Design the fixed half of a hinge that carries a caravan's nose weight on a crawler. The hinge axis runs fore and aft, 25 mm above a steel foot plate 72 mm long, to which this part is welded. Beside it the deck leaves an opening 78 mm wide.

On the axis, an M10 bolt carries a post 34 mm thick along the bolt, with 6 mm of friction washers on each side. The post's lower end is a ball of 19.75 mm radius about the axis. A sleeve 48.3 mm across surrounds the post from 25 mm above the axis upward. The post has to swing 79° to either side.

Loads at the axis: 2,943 N down, 2,600 N along the bolt either way, and 260 N m that tries to tilt the bolt. It lives in the open. 1,000 are needed each year.

Post and washers make 46 mm, and that is the gap of a U bent from 4 mm S355. The blank is laser-cut; the bolt hole is drilled through both ears after bending, so that they line up. Plating follows the weld.

The U's floor leaves 25 − 4 − 19.75 = 1.25 mm under the post's ball end as it swings.

The ears are 60 mm wide at the foot, for the push along the bolt. If one ear took it alone, it would see 2,600 × 21 / (60 × 4² / 6) = 341 MPa, and the tilting adds about 20: just over S355's yield. Through the bolt, the other ear takes a part of the push. That width can't go up to the hinge: when the post folds, the sleeve's lower edge would strike the ear. So the ears have square shoulders up to 12 mm below the axis, then taper to a round top of 17 mm radius, which clears the folded sleeve by almost 3 mm.

The tilting moment pulls one ear up and presses the other down with 260 / 0.05 = 5.2 kN. Beside the hole, 128 mm² carry that at 41 MPa.

The model, in build123d:

```python
"""Clevis."""

import math
from build123d import *

DECK_Z = 159.5
HINGE_Z = 188.5
FOOT_T = 4
CLEVIS_W, CLEVIS_GAP, CLEVIS_T, CLEVIS_R, EAR_R, EAR_SHOULDER = 60, 46, 4, 4, 17, 12
CLEVIS_Z = DECK_Z + FOOT_T
HINGE_HOLE = 10.2


def polar(radius, angle, centre=(0, 0)):
    return centre[0] + radius * math.cos(math.radians(angle)), centre[1] + radius * math.sin(math.radians(angle))


def both_sides(half):
    """A closed outline from its right half."""
    return [*half, *[(-x, y) for x, y in reversed(half) if x]]


def ear_face(z0, hinge):
    """A clevis ear from z0 up: square shoulders, then tapered to a round top about the hinge."""
    with BuildSketch(mode=Mode.PRIVATE) as sketch:
        corner = (CLEVIS_W / 2, hinge - EAR_SHOULDER)
        touch = polar(EAR_R, math.degrees(math.acos(EAR_R / math.hypot(corner[0], EAR_SHOULDER)) - math.atan2(EAR_SHOULDER, corner[0])), (0, hinge))
        with BuildLine():
            Polyline(*both_sides([touch, corner, (corner[0], z0)]))
            ThreePointArc(touch, (0, hinge + EAR_R), (-touch[0], touch[1]))
        make_face()
    return sketch.face()


high, outer = HINGE_Z - CLEVIS_Z, CLEVIS_GAP / 2 + CLEVIS_T
with BuildPart() as part:
    with BuildSketch(Plane.YZ):
        RectangleRounded(2 * outer, 4 * high, CLEVIS_R + CLEVIS_T, align=(Align.CENTER, Align.MIN))
        with Locations((0, CLEVIS_T)):
            RectangleRounded(CLEVIS_GAP, 4 * high, CLEVIS_R, align=(Align.CENTER, Align.MIN), mode=Mode.SUBTRACT)
    extrude(amount=CLEVIS_W, both=True)
    extrude(Plane.XZ * ear_face(0, high), amount=2 * outer, both=True, mode=Mode.INTERSECT)
    with Locations(Location((0, 0, high), (90, 0, 0))):
        Cylinder(HINGE_HOLE / 2, 3 * outer, mode=Mode.SUBTRACT)

result = part.part
```
